A 19 mm wide camera hangs between two upright cheeks in the nose of a quadcopter. Design the cheek; 6,000 are needed a year.

Coordinates in mm: x forward from the rear of the lower slot, y up from the lower deck.

- Lower deck: 3 thick, with a slot 7.1 × 2.6 from x = 0 to 7.
- Upper deck: 2 thick, held 35 above the lower one by screwed posts. The nearest post is 5 in diameter and stands at x = 18.4, 1 clear of the cheek's outer face. The deck has a slot 6.6 × 2.6 from x = 12.7 to 19.2, and ends at x = 26.7.
- Both slots have drilled corner reliefs.
- The camera has one M2 screw a side. The user sets its height, from about 13 to 23, and its tilt.
- No screws are available for the cheek itself, and it must not rattle.
- The lens should not be the first thing to hit a branch.

With no screws of its own, the cheek has to be trapped between the decks. It has one tab down and one up, in 2.5 mm sheet, with 0.1 mm of play in the slots. The shoulders are 35.15 mm apart. That is 0.15 mm over the posts, so the upper deck clamps the cheek when its screws are tightened. The nip has to outlast the tolerances: routing holds about ±0.05 mm, even with both shoulders cut in one finishing pass, and a turned post's length varies as much. With a nip of only 0.04 mm, the cheek would at worst be 0.06 mm short and rattle. With 0.15 mm, a nip of 0.05 to 0.25 mm is left, which the deck takes up by bending.

Routing suits this flat outline, and drilled reliefs at the tab roots let the shoulders seat. Carbon-epoxy is for flight; the listed phenolic laminate is for fit samples, which must not fly.

Three slanted slots, 6 × 2.3 mm, put the M2 screw at heights of 13.2, 18 and 22.8 mm. Each also gives some travel fore and aft, and the screw's friction holds the tilt.

The front edge runs out to a point about 40 mm forward. With the camera's screw centred in the middle slot, the point is 11 mm ahead of the screw. Above the point the edge slopes back; below it, the edge drops almost upright to a corner at x = 39. So a level lens 12 mm across is covered to about 8 mm ahead of its screw in all three slots. With the corner at x = 33, it would be covered to under 5 mm in the lowest slot, which would then suit only a very short lens. A lens that reaches further than 8 mm can still be the first thing to hit a branch lying crosswise; for such a lens, the whole front edge must go forward by the excess. A horn rises 0.5 mm ahead of the upper deck.

The model is in OpenSCAD.

```openscad
// Camera plate.

$fn = 96;

CLAMP_T = 3;  // lower deck
TOP_T = 2;  // upper deck
NOSE_T = 2.5;  // this plate
BAY_H = 35;  // clear height between the decks
LOWER_TAB = [0, 7];
UPPER_TAB = [12.7, 19.2];
TAB_R = 0.5;
RELIEF_D = 1.5;
CAMERA_NIP = 0.15;  // the shoulders stand over the posts by this much, for the upper deck to clamp at any tolerance
CAMERA_H = BAY_H + CAMERA_NIP;
HORN_X = 27.2;  // the horn rises in front of the upper deck
CAMERA_FRONT = [[39, 0, 1], [40.3, 18.5, 2], [30.7, BAY_H + TOP_T, 1], [HORN_X, BAY_H + TOP_T, TAB_R]];
CAMERA_NOTCH = [[10.7, CAMERA_H, 0.5], [10.7, 31.5, 1], [20.7, 25, 6], [20.7, 13.8, 3]];  // beside the post
CAMERA_TAIL = [[2.7, 11.6, 3], [0, 8, 3]];
CAMERA_SLOT_AT = [29, 18];
CAMERA_SLOT_STEP = [-2, 4.8];
CAMERA_TILT = 28;
CAMERA_SLOT_L = 6;
CAMERA_SLOT_W = 2.3;  // M2 camera screws

lower_tab = [[LOWER_TAB[0], -CLAMP_T, TAB_R], [LOWER_TAB[1], -CLAMP_T, TAB_R], [LOWER_TAB[1], 0, 0]];
upper_tab = [[HORN_X, CAMERA_H, 0], [UPPER_TAB[1], CAMERA_H, 0], [UPPER_TAB[1], BAY_H + TOP_T, TAB_R],
             [UPPER_TAB[0], BAY_H + TOP_T, TAB_R], [UPPER_TAB[0], CAMERA_H, 0]];

function xy(corner) = [corner[0], corner[1]];

// The points of the arc of radius r that rounds corner p between its neighbours a and b.
function arc(a, p, b, r) =
    let (
        along = (p - a) / norm(p - a),
        heading = atan2(along[1], along[0]),
        turn = atan2(cross(p - a, b - p), (p - a) * (b - p)),
        side = sign(turn),
        centre = p - along * r * tan(abs(turn) / 2) + side * r * [-along[1], along[0]],
        steps = max(1, ceil($fn * abs(turn) / 360))
    )
    [for (i = [0 : steps])
        let (angle = heading + turn * i / steps)
        centre + side * r * [sin(angle), -cos(angle)]];

// The area inside corners [x, y, radius], which run anticlockwise.
module outline(corners) {
    n = len(corners);
    polygon([
        for (i = [0 : n - 1])
            let (p = xy(corners[i]), r = corners[i][2])
            each r == 0 ? [p] : arc(xy(corners[(i + n - 1) % n]), p, xy(corners[(i + 1) % n]), r)
    ]);
}

module slot(length, width) {
    hull()
        for (side = [-1, 1])
            translate([side * (length - width) / 2, 0])
                circle(d = width);
}

linear_extrude(NOSE_T)
    difference() {
        outline(concat(lower_tab, CAMERA_FRONT, upper_tab, CAMERA_NOTCH, CAMERA_TAIL));

        // reliefs at the roots of the tabs and the horn
        for (corner = concat(lower_tab, upper_tab))
            if (corner[2] == 0)
                translate(xy(corner))
                    circle(d = RELIEF_D);

        for (k = [-1 : 1])
            translate(CAMERA_SLOT_AT + CAMERA_SLOT_STEP * k)
                rotate(CAMERA_TILT)
                    slot(CAMERA_SLOT_L, CAMERA_SLOT_W);
    }
```
